This plate carries a turntable with twelve powder bottles, and the gear motor that turns it. Datum: the turntable's axis and the plate's underside.
- Stands on four pillars, 25 across, with M6 threads at x ±82, y ±82
- Below it hangs a gearbox: pilot 38.1, M5 threads on a square of 47.14
- On it lies a slewing ring, 185 across, whose four screw holes for M5 stand on radius 85 at 45 degrees
- An M8 x 1 home switch stands upright at x -110
- A lift column passes in front, its rear face at y -99; the plate steadies it with two M4 screws at x ±9, z 4
- Load 25 kg, out of balance by up to 9 N m
- Dry, some powder dust; 30 a year

Everything meets on one flat plate, so I cut it from 8 mm aluminium by laser, drill and tap it, and anodise it against dust and handling.

The thickness comes from the threads. The column's M4 screws enter the front edge, where 8 leaves 2 on each side of the thread; they are tapped 11 deep. The slewing ring's M5 threads go right through and need no nuts.

In depth the plate runs from -99 to 99, so its front edge meets the column. In width it reaches 122 each way, to hold the home switch at 110 with metal round it.

The pillar holes lie 116 from the axis, outside the ring at 92.5, so their screw heads stay free. Out of balance, 9 N m over 164 mm shifts 55 N between the pillar pairs. Each pair carries about 123 N, so none lifts.

The model, in OpenSCAD:

```openscad
// Pedestal plate.

$fn = 96;
eps = 0.01;

PITCH_M4 = 0.7;
CLEAR_M5 = 5.5;
CLEAR_M6 = 6.6;

function grid(dx, dy) = [for (i = [-1, 1], k = [-1, 1]) [i * dx, k * dy]];
function ring(r, count, start = 0) =
    [for (k = [0 : count - 1]) r * [cos(start + 360 * k / count), sin(start + 360 * k / count)]];

NEMA23_SCREWS = grid(23.57, 23.57);
NEMA23_PILOT = 38.1;
TABLE = [0, 370];
PILLARS = grid(82, 82);
PEDESTAL_THICK = 8;
PEDESTAL_X = 122;
SLEW_OUTER = ring(85, 4, 45);
HOME_R = 110;
COLUMN_Y = 261;
COLUMN_THICK = 10;
STOP_SCREWS = [for (x = [-9, 9]) [x, PEDESTAL_THICK / 2]];  // x, z

front = COLUMN_Y + COLUMN_THICK - TABLE[1];

module rounded_rectangle(size, r) {
    offset(r = r)
        square([size[0] - 2 * r, size[1] - 2 * r], center = true);
}

module holes(d, points) {
    for (p = points)
        translate(p) circle(d = d);
}

// Blind threads, drilled three pitches deeper.
module tapped(d, pitch, depth) {
    core = (d - pitch) / 2;
    deep = depth + 3 * pitch;
    rotate_extrude()
        polygon([
            [0, -eps], [d / 2, -eps], [d / 2, depth],
            [core, depth], [core, deep], [0, deep + 0.6 * core]
        ]);
}

difference() {
    linear_extrude(PEDESTAL_THICK)
        difference() {
            rounded_rectangle([2 * PEDESTAL_X, -2 * front], r = 12);
            holes(NEMA23_PILOT + 0.3, [[0, 0]]);
            holes(CLEAR_M5, NEMA23_SCREWS);
            holes(CLEAR_M6, PILLARS);
            holes(5, SLEW_OUTER);
            holes(8, [[-HOME_R, 0]]);  // M8 x 1 for the home switch
        }

    for (s = STOP_SCREWS)
        translate([s[0], front, s[1]])
            rotate([-90, 0, 0])
                tapped(4, PITCH_M4, 11);
}
```
